An upright shaft carries the belt pulley of a wafer slide and is turned from below by a gear motor. Heights z count from the deck.

- Two ball bearings, 6 × 13 × 5 mm, at z −12 to −7 and −6 to −1. Bores 5.992–6.000 mm, inner rings 8.2 mm across, internal play 8 to 23 µm. They go on from the top.
- A loose sleeve fills z −1 to 2. The pulley, bore 6 mm, sits on it up to z 21, with two M3 set screws at z 17.5, 90° apart.
- The coupling, bore 6 mm, begins at z −16 and takes 7 mm of shaft; set screw at z −19.
- A fixed retainer with an 11 mm bore surrounds the shaft from z −12 to −14.
- The belt pulls sideways at z 8 with 54 N, and an estimated 75 N at the drive's peak. Torque 0.4 N·m, 147 rpm.
- The inner rings must not creep.
- 120 a year.

Bending governs this shaft, because the belt pulls above both bearings. At the upper bearing's middle the moment is 75 × 11.5 = 863 N·mm, which gives 41 MPa in a 6 mm section. Stainless 303 bears that, turns well and needs no plating.

The bearing seats are ground to 5.998–6.003 mm. That alone doesn't keep the inner rings from creeping: the loosest pairing, 5.998 mm in a 6.000 mm bore, has 0.002 mm of play, and the belt's pull stands still while the rings turn. Both rings are therefore set on their seats with medium-strength bearing retaining compound, and with its activator, because the compound cures slowly on stainless steel. It goes on thinly, to stay out of the balls, and on the upper seat only once the lower bearing has passed. The tightest pairing has 0.011 mm of interference, and an estimated 0.008 mm of that comes off the bearings' play. Above the seats the shaft is 5.98 mm, so the bearings slide down freely, as do sleeve and pulley.

A collar, 8 mm across and 3 mm long, supports the lower inner ring. It touches neither the outer ring nor the retainer, and ends 1 mm above the coupling.

Each end has a flat, 0.5 mm deep and 7 mm long. One set screw of each hub bears there, so the torque doesn't depend on friction alone. The pulley's second screw bears on the round shaft. Bearing and pulley seats are turned in one holding, on a centre in the top end.

CAD program (CadQuery, mm):

```python
"""Drive shaft. Origin: on the axis, level with the deck."""

import math
import cadquery as cq

EDGE, LEAD_IN = 0.3, 0.5  # chamfer of the shaft's ends; length of the taper at the top of the bearing seats
BASE_T = 12
BELT_Z = 8
PULLEY_FACE = 10
FLANGE_T = 1
HUB_L = 7
PULLEY_H = PULLEY_FACE + 2 * FLANGE_T
PULLEY_Z = BELT_Z - PULLEY_H / 2
BEARING_LIP = 1
BEARING_SEAT_D, HUB_SEAT_D = 6.002, 5.98  # ground to 6 j5 under the bearings' thin rings, which are set with retaining compound; turned to 6 f7 under sleeve, pulley and coupling
SHAFT_D, SHAFT_END, SHAFT_TOP = 6, -23, PULLEY_Z + PULLEY_H + HUB_L
SHAFT_FLAT, SHAFT_FLAT_L = 0.5, 7
COLLAR_D, COLLAR_L = 8, 3
CENTRE_HOLE_D = 2

SHAFT_LOWER = [(HUB_SEAT_D / 2 - EDGE, SHAFT_END), (HUB_SEAT_D / 2, SHAFT_END + EDGE), (HUB_SEAT_D / 2, -BASE_T - COLLAR_L), (COLLAR_D / 2, -BASE_T - COLLAR_L)]
SHAFT_UPPER = [(COLLAR_D / 2, -BASE_T), (BEARING_SEAT_D / 2, -BASE_T), (BEARING_SEAT_D / 2, -BEARING_LIP - LEAD_IN), (HUB_SEAT_D / 2, -BEARING_LIP),
               (HUB_SEAT_D / 2, SHAFT_TOP - EDGE), (HUB_SEAT_D / 2 - EDGE, SHAFT_TOP)]
SHAFT_FLATS = (SHAFT_END, SHAFT_TOP - SHAFT_FLAT_L)

shaft = (
    cq.Workplane("XZ")
    .polyline([(0, SHAFT_END), *SHAFT_LOWER, *SHAFT_UPPER, (CENTRE_HOLE_D / 2, SHAFT_TOP), (0, SHAFT_TOP - CENTRE_HOLE_D * math.cos(math.radians(30)))])
    .close()
    .revolve(360, (0, 0, 0), (0, 1, 0))
)
for z in SHAFT_FLATS:  # for the set screws
    shaft = shaft.cut(
        cq.Workplane("XY", origin=(-SHAFT_D / 2, -SHAFT_D / 2, z))
        .box(SHAFT_FLAT, SHAFT_D, SHAFT_FLAT_L, centered=False)
    )

result = shaft
```
